A moving sculpture has a scissor-jack neck, and this part is the sole on which the jack stands. One is needed a year. Datum: centre of the sole, y along the jack.

- Below: a wooden deck, with a 56 × 22 mm steel shim under each bolt.
- Two M8 coach bolts at y = ±54, with 8.2 mm square necks. Only the nuts below can be reached with a spanner.
- Above: two upright cheeks of 2.5 mm steel, centred on x = ±20.55. Each is straight for 60 mm, then flares outward to x = ±39.6 at y = ±67.4. Each has a tab, 24 mm long and 2.5 mm deep, at y = 0.
- The cheeks are welded on and must stand in place for it.
- Load: 8 N·m tipping the jack forward, and 4.3 kg of weight.
- Outdoors, painted.

The sole has to place two cheeks, hold two bolts and spread a tipping moment. Flat 3 mm S235 does it, laser-cut in one pass with every opening; a single piece needs no tool.

At 140 × 86 mm, the plate reaches past the bolts. Tipping over the outer edge of the front shim, the rear bolt pulls 8 N·m / 0.119 m = 67 N. The outline narrows to 49.6 mm at the waist and widens again with the flared cheeks, so their whole lower edge stands on steel. Radii of 20 mm soften the waist's corners.

Two slots of 24.2 × 2.7 mm take the tabs with 0.2 mm play, so the cheeks locate themselves for welding. The bolt holes are 8.8 mm squares: the necks drop in but cannot turn, and the nuts can be tightened from below alone.

CAD program (build123d, mm):

```python
"""Foot plate."""

from build123d import *

CHAMFER = 0.5
STEEL_T = 2.5
NEST = 0.3
LOWER_W = 38
FOOT_L, FOOT_W, FOOT_WAIST, FOOT_T, FOOT_BOLT_Y = 140, 86, 60, 3, 54
CHEEK_TAB, TAB_PLAY = (24, 2.5), 0.2  # a tab of each cheek stands in a slot of the foot
COACH_NECK = (8.2, 5)
CHEEK_X = LOWER_W / 2 + NEST


def outline(points, plane=Plane.XY, radius=0):
    """A closed polygon; radius rounds its corners, one for all or one for each."""
    radii = radius if isinstance(radius, (list, tuple)) else [radius] * len(points)
    with BuildSketch() as sketch:
        with BuildLine():
            Polyline(*points, close=True)
        make_face()
        for corner, r in zip(points, radii):
            if r:
                fillet(sketch.vertices().sort_by_distance(Vector(corner))[0], r)
    face = sketch.face()
    return plane * (face if face.normal_at().Z > 0 else -face)


def mirrored(half):
    return [*half, *((-x, y) for x, y in reversed(half) if x)]


waist = CHEEK_X + STEEL_T + 3
with BuildPart() as plate:
    half = [(FOOT_W / 2, -FOOT_L / 2), (waist, -FOOT_WAIST / 2), (waist, FOOT_WAIST / 2), (FOOT_W / 2, FOOT_L / 2)]
    extrude(outline(mirrored(half), radius=[2, 20, 20, 2] * 2), amount=FOOT_T)
    with BuildSketch():
        with GridLocations(0, 2 * FOOT_BOLT_Y, 1, 2):
            RectangleRounded(COACH_NECK[0] + 2 * NEST, COACH_NECK[0] + 2 * NEST, CHAMFER)
        with GridLocations(2 * CHEEK_X + STEEL_T, 0, 2, 1):
            Rectangle(STEEL_T + TAB_PLAY, CHEEK_TAB[0] + TAB_PLAY)
    extrude(amount=FOOT_T, mode=Mode.SUBTRACT)

result = plate.part
```
